This part links a welding gun's turning joint with its electrode block, and carries force, water and 13,000 A at 7 % duty. Heights are from the joint housing's underside. Above it, bushes with 28.06 mm bores lie at 10 to 28 and 69 to 105 mm, contact bands for a 28 mm pin at 28 to 68 mm, and a 28.5 mm bore for a water seal up to 119 mm. The housing has a 50.5 mm recess, 12.1 mm deep, with a 2 mm thrust washer at its top; a retaining plate with a 40.5 mm hole closes it. The block's top is at -359 mm, threaded M24 x 1.5, 33 mm deep. A handle's hub with a 40.1 mm bore slides on between. An 8 mm water tube runs through the middle. Welding gives 2.5 kN upward and 138 N m. Forty a year.

Current and bending together call for a strong copper: aged chromium copper with a yield of 380 MPa, turned from bar in one piece, so no joint lies in the current's way.

The shaft is 40 mm, to suit the handle's hub. A 50 mm collar, 10 mm thick, hangs on the retaining plate and pushes on the thrust washer. Above it the 27.94 mm journal runs through bushes and bands. It is silver-plated for the contacts and ends 2 mm below the bore's floor. A groove at 111 mm, 3.4 mm wide and 24.5 mm across, holds a 2.5 mm O-ring.

The lower end is a 27 mm spigot, M24 x 1.5, and the 40 mm shoulder seats on the block. The 14 mm bore leaves 3 mm round the water tube.

The weakest section is the thread's relief, 21.6 mm over the bore: 138 N m / 815 mm³ = 169 MPa, plus 12 MPa from the thrust.

The model, in OpenSCAD:

```openscad
// Gun holder. Its journal and the joint housing's bore are silver-plated for the contact bands.
// Here z is the height from the floor; the housing's underside lies at z = 1195.

$fn = 96;

SEAL_DEPTH = 2;
SEAL_W = 3.4;
ROD_THREAD = 24;
SPIGOT_L = 27;
SWIVEL_Z = [1195, 1323];
JOURNAL_D = 28;
JOURNAL_TOP = 117;
COLLAR_D = 50;
COLLAR_T = 10;
SWIVEL_LAND = 28.5;
SWIVEL_RING_Z = 111;
HOLDER_D = 40;
HOLDER_BORE = 14;
V_BLOCK_Z = [756, 836];

function unit(v) = v / norm(v);

// Half of a turned piece, as [diameter, z]; a third number chamfers that corner.
module section(corners) {
    n = len(corners);
    p = [for (c = corners) [c[0] / 2, c[1]]];
    polygon([
        for (i = [0 : n - 1])
            each (len(corners[i]) == 3
                ? [for (q = [p[(i + n - 1) % n], p[(i + 1) % n]]) p[i] + corners[i][2] * unit(q - p[i])]
                : [p[i]])
    ]);
}

// The corners of a water seal's groove, rising.
function seal_groove(d, root, z) = [
    [d, z - SEAL_W / 2],
    [root, z - SEAL_W / 2],
    [root, z + SEAL_W / 2],
    [d, z + SEAL_W / 2]
];

// The M24 x 1.5 spigot below a shoulder at z, from its end to its relief.
function threaded_end(z) = [
    [ROD_THREAD, z - SPIGOT_L, 1.2],
    [ROD_THREAD, z - 3],
    [ROD_THREAD - 2.4, z - 3],
    [ROD_THREAD - 2.4, z]
];

z0 = V_BLOCK_Z[1];
z1 = SWIVEL_Z[0];
journal = JOURNAL_D - 0.06;

module holder() {
    rotate_extrude()
        section([
            [HOLDER_BORE, z0 - SPIGOT_L],
            each threaded_end(z0),
            [HOLDER_D, z0, 1],
            [HOLDER_D, z1],
            [COLLAR_D, z1],
            [COLLAR_D, z1 + COLLAR_T, 0.5],
            [journal, z1 + COLLAR_T],
            each seal_groove(journal, SWIVEL_LAND - 2 * SEAL_DEPTH, z1 + SWIVEL_RING_Z),
            [journal, z1 + JOURNAL_TOP, 1.5],
            [HOLDER_BORE, z1 + JOURNAL_TOP]
        ]);
}

holder();
```
